This pinion drives the base joint of a robot. Distances run from the motor's mounting face along its shaft. The shaft is 22 mm, from a shoulder at 10 to its end at 55, with a 6 mm key standing 2.5 mm proud. A screw in its end presses a 30 mm washer on whatever projects past it. The mating gear has 71 teeth of module 2 and a 20° pressure angle; it lies from 35 to 55, with its axis 96 mm away. The pinion enters through a 59 mm bore. Torque is 9.5 N·m continuous and 28 N·m peak, at up to 3,000 rpm in grease. A reducer of 36.75:1 follows the gear, and play from the teeth should stay under 0.2 arc minute at the joint. We hob gears but can't grind them. Make 400 a year.

A 96 mm centre distance at module 2 needs 96 teeth in all, so the pinion has 25. Peak torque on the 25 mm pitch radius gives 1,120 N, and 1,120/(20 × 2 × 0.34) ≈ 82 MPa at the tooth root. Tempered 42CrMo4 carries that without hardening. The teeth are hobbed last, on the finished bore, so no heat distorts them.

Each tooth is thinned by 0.04 mm. With the same on the gear, the play is 0.08 mm at 71 mm radius, or 0.1 arc minute after the reducer.

The teeth are 22 mm wide and overlap the gear by 1 mm at each end. Their 54 mm tip circle passes the 59 mm bore. A 35 mm hub reaches back to the shoulder and keeps 3.4 mm at the keyway's corners. The pinion ends at 56, 1 mm past the shaft, so the washer clamps it.

CAD program (CadQuery, mm):

```python
"""J1 pinion."""

import math
import cadquery as cq


def polar(r, angle, about=(0, 0)):
    return about[0] + r * math.cos(math.radians(angle)), about[1] + r * math.sin(math.radians(angle))


LEAD = 0.5
shaft, shoulder, key = 22, 10, (6, 2.5)
J1_MODULE, J1_TEETH = 2, (25, 71)
J1_MOTOR_Z = 252
J1_GEAR_Z = 197
J1_GEAR_W = 20


def tooth_flank(module, teeth, backlash):
    """Radius and half the tooth's angle along a 20 degree involute, from root to tip."""
    pitch = module * teeth / 2
    base, root, tip = pitch * math.cos(math.radians(20)), pitch - 1.25 * module, pitch + module
    involute = lambda r: math.tan(a := math.acos(min(base / r, 1))) - a
    half = lambda r: (math.pi * module / 2 - backlash) / (2 * pitch) + involute(pitch) - involute(r)
    low = max(base, root + 0.35 * module)
    return [(root, half(root) + 0.15 * module / root)] + [(r, half(r)) for r in (low, (low + tip) / 2, tip)]


def tooth_gaps(module, teeth, start, end):
    flank = tooth_flank(module, teeth, BACKLASH)
    gaps = cq.Workplane("XY", origin=(0, 0, start)).circle(module * (teeth / 2 + 3))
    for k in range(teeth):
        up, down = ([polar(r, 360 * k / teeth + way * math.degrees(a)) for r, a in flank] for way in (-1, 1))
        gaps = gaps.lineTo(*up[0]) if k else gaps.moveTo(*up[0])
        gaps = (
            gaps.lineTo(*up[1])
            .threePointArc(up[2], up[3])
            .lineTo(*down[3])
            .threePointArc(down[2], down[1])
            .lineTo(*down[0])
        )
    return gaps.close().extrude(end - start)


def keyway_reach(bore, key):
    return bore / 2 + key[1] + 0.3


def keyway(bore, key, start, end):  # DIN 6885
    return cq.Workplane("XY", origin=(0, 0, start)).box(
        keyway_reach(bore, key), key[0], end - start, centered=(False, True, False)
    )


BACKLASH = 0.04  # off each tooth: 0.1 arc minute at J1

module, teeth = J1_MODULE, J1_TEETH[0]
end, width = J1_MOTOR_Z - J1_GEAR_Z + 1, J1_GEAR_W + 2
bore, hub, tip = shaft / 2 + 0.01, shaft / 2 + 6.5, module * (teeth / 2 + 1)

pinion = (
    cq.Workplane("XZ")
    .polyline([
        (bore, shoulder + LEAD),
        (bore + LEAD, shoulder),
        (hub - LEAD, shoulder),
        (hub, shoulder + LEAD),
        (hub, end - width),
        (tip, end - width),
        (tip, end - LEAD),
        (tip - LEAD, end),
        (bore, end),
    ])
    .close()
    .revolve(360, (0, 0, 0), (0, 1, 0))
    .cut(tooth_gaps(module, teeth, end - width, end))
    .cut(keyway(shaft, key, shoulder, end))
)

result = pinion
```
